At the knee of a robot leg, this housing joins a driving arm to a cross shaft that turns freely. Take the shaft's axis and the middle between its two bearings as datum. The shaft runs in two 7 x 14 x 5 mm ball bearings, whose outer faces stand 17.8 mm apart. A cap 23 mm across and 1.5 mm thick closes one end, 9 mm from the middle, with two M2 screws 9 mm from the axis. The arm is a 5 mm round bar, square to the shaft at the middle, that ends 10 mm from its axis; a flat on it, 2 mm from the bar's centre and 5 mm long, is centred 16 mm from the shaft's axis. Forks on the shaft leave 18.5 mm free to either side of the middle. The leg pulls with up to 20 N, and fifteen housings are needed a year.

Two bearings in one bore stay in line, so I bore 13.99 mm straight through to a 1.5 mm lip with an 11 mm hole, which touches only the outer ring. Lip and cap stand 18 mm apart, which leaves the bearings 0.2 mm of float, so that tolerances don't load them against each other. The outside is 23 mm, which gives the M2 threads 1 mm of wall toward the bore and 1.5 mm outside.

Toward the arm the barrel narrows to a nose 8 mm wide, 21 mm from the axis, and slopes at 30° in its other direction to save weight at the moving knee. The arm's 5.1 mm socket is 11 mm deep and leaves 3 mm to the bearing bore. An M3 set screw on the flat holds the arm and fixes the knee's angle. Milled 6061 keeps seat and socket square; it is anodised black, with the bearing bore masked: a layer of 10 µm would narrow the bore by about 0.01 mm and double the bearings' press.

The part in build123d (millimetres):

```python
"""Knee barrel."""

import math
from functools import cache
from build123d import *

LEAD_IN = 0.3
PITCH = {2: 0.4, 2.5: 0.45, 3: 0.5, 4: 0.7, 5: 0.8}
BARREL_BEARING = (7, 14, 5, 9.3)
SEAT_PRESS = 0.01
ARM_HOLE_D = 5.1
BARREL_D, BARREL_L, BARREL_LIP_D, CAP_T, BARREL_SCREW_R = 23, 21, 11, 1.5, 9
BARREL_TOP = BARREL_L / 2 - CAP_T
KNEE_SEAT_D = BARREL_BEARING[1] - SEAT_PRESS
NOSE_L, NOSE_W, NOSE_TAPER, ARM_SEAT, NOSE_SCREW_X = 21, 8, 30, 10, 16
NOSE_SPOT_D, NOSE_SPOT_Y = 4, 5.5
FORK_TAP_DEPTH = 5.4
X, Y, Z = Vector(1, 0, 0), Vector(0, 1, 0), Vector(0, 0, 1)
UP = (Align.CENTER, Align.CENTER, Align.MIN)
CUT = Mode.SUBTRACT


def frame(origin=(0, 0, 0), z=Z, x=None):
    return Plane(origin, x_dir=x, z_dir=z).location


def polar(r, angle):
    return r * math.cos(math.radians(angle)), r * math.sin(math.radians(angle))


def disc(d, z0, z1, at=(0, 0), mode=Mode.ADD):
    with Locations((*at, min(z0, z1))):
        Cylinder(d / 2, abs(z1 - z0), align=UP, mode=mode)


def tapped(d, depth):
    """A blind thread, down from the current locations, in its deeper core hole."""
    disc(d, 0, -depth, mode=CUT)
    disc(d - PITCH[d], 0, -depth - 2 * PITCH[d], mode=CUT)


def bearing_seat(d, floor, mouth):
    disc(d, floor, mouth, mode=CUT)
    with Locations((0, 0, mouth - LEAD_IN)):
        Cone(d / 2, d / 2 + LEAD_IN, LEAD_IN, align=UP, mode=CUT)


def barrel_bore(seat_d):
    """Seat for two bearings, on a lip that touches the outer ring only"""
    bearing_seat(seat_d, -BARREL_TOP, BARREL_TOP)
    disc(BARREL_LIP_D, -BARREL_L, 0, mode=CUT)


def knee_outline():
    reach = math.hypot(NOSE_L, NOSE_W / 2)
    x, y = polar(BARREL_D / 2, math.degrees(math.atan2(NOSE_W / 2, NOSE_L) + math.acos(BARREL_D / 2 / reach)))
    with BuildSketch() as sketch:
        Circle(BARREL_D / 2)
        Polygon((x, -y), (NOSE_L, -NOSE_W / 2), (NOSE_L, NOSE_W / 2), (x, y), align=None)
    return sketch.sketch


@cache
def make_knee_barrel():
    outline = knee_outline()
    spread = NOSE_W / 2 + NOSE_L * math.tan(math.radians(NOSE_TAPER))
    with BuildPart() as knee:
        extrude(outline.moved(Pos(0, 0, BARREL_TOP)), -(BARREL_L - CAP_T))
        with BuildSketch(Plane.XZ):
            for side in (-1, 1):
                Polygon(*[(NOSE_L, side * NOSE_W / 2), (NOSE_L, side * spread), (0, side * spread)][::side], align=None)
        extrude(amount=BARREL_D, both=True, mode=CUT)
        barrel_bore(KNEE_SEAT_D)
        with Locations(*[(0, y, BARREL_TOP) for y in (-BARREL_SCREW_R, BARREL_SCREW_R)]):
            tapped(2, FORK_TAP_DEPTH)
        with Locations(frame(z=X)):
            disc(ARM_HOLE_D, ARM_SEAT, NOSE_L, mode=CUT)
        with Locations(frame((NOSE_SCREW_X, 0, 0), -Y)):
            disc(3, 0, NOSE_SPOT_Y, mode=CUT)
            disc(NOSE_SPOT_D, NOSE_SPOT_Y, BARREL_D, mode=CUT)
    return knee.part


result = make_knee_barrel()
```
